- A coloured ring that fills the round side opening of a robot's head and carries a smooth cap.
- Datum: the ends of two threaded posts, M4, 10 above and below the opening's centre; outward is positive.
- Opening: 119 diameter in a domed shell, whose edge lies between -10 and -4. No gap may show into the head.
- Inside, a metal frame lies at -20.
- Cap: 94 diameter. It must sit on a flat at 12, needs a central socket about 40 wide, and hides the screws.
- Screws are driven from outside, before the cap goes on.
- Handled and bumped by visitors. 400 a year for five years.

One round moulding in ABS, 2.5 mm thick, does the filling, the holding and the socket.

Its skirt is 118 mm across and starts at -15. That is at least 5 mm behind the opening's edge, all along its curve, and 5 mm clear of the frame. From a shoulder rounded to 14 mm it slopes in to the flat at 12, just wider than the cap.

The opening is 1 mm wider than the skirt, so that the ring slips in. Alone, that would leave a slit of 0.5 mm all round, which shows straight into the head. To close it, the shell's designer is asked for a flat ring of soft black foam, 2 mm thick, 115 mm wide inside and 131 mm outside, stuck to the shell's inner face round the opening, in halves where the shell parts. The skirt is 3 mm wider than the foam's hole. It pushes through the foam, which then lies against it right behind the opening's edge, all along the curve. Until the shell has this foam, the slit shows and the ring misses that need.

The middle is dished back to the posts. Its floor rests on them and has two 4.5 mm holes, so the screws clamp solid plastic on metal and their heads sit well below the flat. The dish is 40 mm wide at the floor and 40.6 at the mouth, which gives the tool draft and makes the cap's socket. The flat also leaves a hidden place for the gate.

CAD program (CadQuery, mm):

```python
"""Ear ring. z points outward and y up; the posts' ends, the brief's datum, lie at z = 112."""

import cadquery as cq

WALL = 2.5  # moulded shells
EAR_D = 118  # 1 less than the opening; foam on the shell's inner face must close the slit
EAR_X = (97, 106, 124, 136)
EAR_CAP_D = 94
CLEAR = {3: 3.4, 4: 4.5, 5: 5.5, 6: 6.6, 8: 9, 10: 11}
EAR_TAB_X = 92
EAR_SCREWS = [(0, 10), (0, -10)]

EAR_FLOOR = EAR_TAB_X + 20  # the ring's floor lies on two standoffs


def ear_body(wall=0):
    """An ear ring along z, dished for its screws; with wall, the room inside."""
    root, shoulder, face, _ = EAR_X
    return (
        cq.Workplane("XZ")
        .polyline([
            (0, root - wall),
            (EAR_D / 2 - wall, root - wall),
            (EAR_D / 2 - 0.4 - wall, shoulder - wall / 3),
            (EAR_CAP_D / 2 + 1 - 0.6 * wall, face - wall),
            (20.3 + wall, face - wall),
            (20 + wall, EAR_FLOOR + WALL - wall),
            (0, EAR_FLOOR + WALL - wall),
        ])
        .close()
        .revolve(360, (0, 0, 0), (0, 1, 0))
    )


screw_holes = (
    cq.Workplane("XY", origin=(0, 0, EAR_FLOOR))
    .pushPoints(EAR_SCREWS)
    .circle(CLEAR[4] / 2)
    .extrude(WALL)
)

ring = (
    ear_body()
    .edges("%CIRCLE")
    .filter(lambda e: abs(e.Center().z - EAR_X[1]) < 0.01)
    .fillet(14)
    .cut(ear_body(WALL))
    .cut(screw_holes)
)

result = ring
```
